Background: a light flap covers a service opening in a robot's flat top. It slopes down from its hinge at the rear, and needs a seat along each side.

Requirements, measured from the hinge line:
- The hinge line lies 11.8 mm above the top; the flap's underside falls forward at 8° and meets the top 84 mm ahead.
- The opening runs from 12 to 80 mm ahead, and the seat stands beside it.
- On one side the flap's edge begins only 9 mm ahead of the hinge line.
- Load: the flap's own weight, about 10 g. Guests lean elsewhere.
- Two a year, used indoors.

A seat at a constant slope is a wedge, and a wedge on edge needs only one flat cut. I laser-cut it from 2 mm card, thick enough to stand on its edge while the glue sets.

It starts 9 mm ahead of the hinge line, where the flap begins on its shorter side, at 11.8 − 9 × tan 8° = 10.6 mm high. It runs 62 mm forward and ends at 1.9 mm. Carried on to where the flap meets the top, it would taper to a feather edge that frays and cannot be glued square. The flap's front edge rests on the top itself there.

The weight is negligible, so the wedge needs no foot or fold. The same piece serves both sides.

The part in CadQuery (millimetres):

```python
"""Hatch cheek. A wedge under the flap, with the hinge at x = 0."""

from math import radians, sin, tan
import cadquery as cq

PLATE_CARD = 2
HATCH_SLOPE = 8
HATCH_LENGTH = 85
HATCH_STEP = 9
HINGE_HEIGHT = HATCH_LENGTH * sin(radians(HATCH_SLOPE))
CHEEK_LENGTH = 62

rear, front = ((-run, HINGE_HEIGHT - run * tan(radians(HATCH_SLOPE))) for run in (HATCH_STEP, HATCH_STEP + CHEEK_LENGTH))

result = (
    cq.Workplane("XY")
    .polyline([(front[0], 0), (rear[0], 0), rear, front])
    .close()
    .extrude(PLATE_CARD)
)
```
